The rotor core of a servo motor is 110 mm long, made as five equal packs on one shaft. I need its sheet, preferably one sheet for all five.

The shaft's seat is 24.04 mm. A straight 3 mm square key runs the whole length, its top 13.2 mm from the axis. Each pack carries ten magnets, 12.4 wide and 3 thick in the middle, with flat backs and alternating poles. Over the magnets the rotor is 48 mm.

The motor cogs every 6° of turn. The five packs should be turned against each other so that they spread evenly over those 6°. Workers must not be able to mix up a pack's angle or its poles.

Peak torque is 38 N m for the whole core. With 5,000 motors a year, we use 1,100,000 sheets.

A progressive die stamps the sheet from 0.5 mm M400-50A with bonding varnish. Packs of 44 are clamped and baked.

Even spacing over 6° means 1.2° from pack to pack. One key can't give five angles, so the sheet has five notches, 70.8° apart. That is two poles, 72°, less the 1.2°. Each pack takes the next notch, and its poles still line up. One die serves all five packs.

A 2 mm index hole beside the middle notch tells the notches apart and marks a north pole. The hole alone stops nobody from taking the wrong notch, as the key fits all five. So a pin through it must line up the sheets for baking, and a pin in the press tool must set each pack: 141.6° and 70.8° to one side of the key for the first two packs, in line with it for the third, 70.8° and 141.6° to the other side for the last two. Every pack then has a north pole over the key, if its magnets are glued right. The sheet can't see to that, as north and south magnets fit every flat. So a pole probe must check all ten magnets of each pack, starting with north over the key, before the rotor goes into a motor.

Ten flats lie 21 mm from the axis, which puts the magnets' tops at 24. Nibs 0.8 high stand between them and place each magnet with 0.1 of play a side.

The bore is 24.00, for 0.04 of press on the shaft. The notches are 3.1 wide and 0.2 deeper than the key, so the key sets the angle and the press carries the torque. Five 4 mm holes lie at radius 16.5.

CAD program (build123d, mm):

```python
"""Rotor lamination."""

from math import cos, radians, sin
from build123d import *

SHEET = 0.5
STACK_KEY, KEY_NOTCH, NOTCH_R = 3, 3.1, 0.3
ROTOR_KEY_AT = 10.2
NOTCH_PLAY = 0.2
POLES, ROWS, SKEW = 10, 5, 1.2
CORE_FLAT = 21
CORE_SEAT = 24
NIB_H, CORE_HOLE, CORE_HOLE_AT, INDEX_HOLE = 0.8, 4, 16.5, 2
MAGNET_W = 12.4
MAGNET_GAP = 0.1


def polar(r, angle):
    return r * cos(radians(angle)), r * sin(radians(angle))


def turned(point, angle):
    (c, s), (x, y, *rest) = polar(1, angle), point
    return (x * c - y * s, x * s + y * c, *rest)


def rounded_polygon(corners):
    """A face from corners (x, y) or (x, y, radius)."""
    with BuildSketch(mode=Mode.PRIVATE) as sketch:
        with BuildLine():
            Polyline(*[c[:2] for c in corners], close=True)
        make_face()
        for x, y, radius in (c for c in corners if len(c) == 3):
            fillet(sketch.vertices().sort_by_distance((x, y, 0))[0], radius)
    face = sketch.sketch.face()
    return face if face.normal_at().Z > 0 else -face


def key_slot(start, end, width, angle):
    """The corners of a slot that runs along a radius from start to its rounded floor at end."""
    return [turned(corner, angle) for corner in ((start, -width / 2), (end, -width / 2, NOTCH_R), (end, width / 2, NOTCH_R), (start, width / 2))]


def row_turn(row):
    """How far a row's pack is turned against the key: each takes the next notch, and that sets the skew."""
    return (row - (ROWS - 1) / 2) * SKEW - row * 360 / ROWS


NOTCH_AT = ROTOR_KEY_AT + STACK_KEY + NOTCH_PLAY
CORE_NOTCHES = [key_slot(CORE_SEAT / 2 - 1, NOTCH_AT, KEY_NOTCH, -row_turn(row)) for row in range(ROWS)]
CORE_HOLES = [polar(CORE_HOLE_AT, (k + 0.5) * 360 / ROWS) for k in range(ROWS)]
CORE_INDEX = polar(CORE_HOLE_AT, -row_turn(ROWS // 2))


def core_outline():
    """Ten flats, with nibs between them that place the magnets."""
    edge = MAGNET_W / 2 + MAGNET_GAP
    pole = [(CORE_FLAT + NIB_H, -edge, 0.25), (CORE_FLAT, -edge), (CORE_FLAT, edge), (CORE_FLAT + NIB_H, edge, 0.25)]
    return [turned(corner, k * 360 / POLES) for k in range(POLES) for corner in pole]


with BuildPart() as sheet:
    with BuildSketch():
        add(rounded_polygon(core_outline()))
        Circle(CORE_SEAT / 2, mode=Mode.SUBTRACT)
        add([rounded_polygon(notch) for notch in CORE_NOTCHES], mode=Mode.SUBTRACT)
        with Locations(*CORE_HOLES):
            Circle(CORE_HOLE / 2, mode=Mode.SUBTRACT)
        with Locations(CORE_INDEX):
            Circle(INDEX_HOLE / 2, mode=Mode.SUBTRACT)
    extrude(amount=SHEET)

result = sheet.part
```
